Under the chin of an observation aircraft, a 2.4 GHz whip aerial has to stand clear of the pod in the air stream, and this part holds and covers it. The aerial is 2.4 mm thick and 36 mm long, and starts at the seat's plane. The seat is a recess of 21 × 81 mm with 8 mm corners, long in the direction of flight. From its centre it has a 6 mm cable hole in the middle and M2.5 inserts 32 mm ahead and behind. Air passes at 25 m/s with rain and grit, from -20 to +45 °C. Each year takes 100 pieces.

The cover has to let radio waves through, which rules out metal. Sintered PA12 does, and it makes foot and blade in one piece; it is left unpainted.

The foot is 20 × 80 mm and 2 mm thick, so it drops into the recess with 0.5 mm a side. Two 2.9 mm holes take the screws. The blade's root is 50 mm long, which leaves the screw heads more than 4 mm of room at each end.

Elliptic sections keep the drag low. They taper from 50 × 8 mm at the foot to 44 × 5 mm at the tip, 44 mm down. The aerial is bonded in a 2.5 mm bore, 38 mm deep, which leaves at least 1.4 mm of nylon beside it and 6 mm below its end. As sintered, the bore won't surely take the aerial: powder cakes in so deep a blind hole, and its size strays by 0.2 to 0.3 mm, where the aerial has 0.1 mm of play. So it is drilled out to 2.5 mm, 38 mm deep, before the aerial is bonded in. This takes a long-series drill, as a common one of 2.5 mm has only 30 mm of flutes. The air's side load is small: 383 Pa over about 0.002 m² is under 1 N.

The model, in CadQuery:

```python
"""Chin blade. The radio's aerial lies in it. Drawn upside down: z = 0 is the seat's plane, +z points down out of the pod, and +y ahead."""

import cadquery as cq

CLEAR = {2.5: 2.9, 3: 3.4, 4: 4.5}  # clearance holes
BLADE_SCREWS = ((0, -32), (0, 32))

seat = cq.Workplane("XY").box(20, 80, 2, centered=(True, True, False)).edges("|Z").fillet(8)

blade = (
    cq.Workplane("XY", origin=(0, 0, 1))
    .ellipse(8 / 2, 50 / 2)
    .workplane(offset=43)
    .center(0, 2)
    .ellipse(5 / 2, 44 / 2)
    .loft()
)

bore = cq.Workplane("XY", origin=(0, 0, -1)).circle(2.5 / 2).extrude(39)
screws = cq.Workplane("XY", origin=(0, 0, -1)).pushPoints(BLADE_SCREWS).circle(CLEAR[2.5] / 2).extrude(4)

piece = seat.union(blade)
piece = piece.cut(bore).cut(screws)  # the aerial's bore is drilled out to this size and depth after sintering

result = piece
```
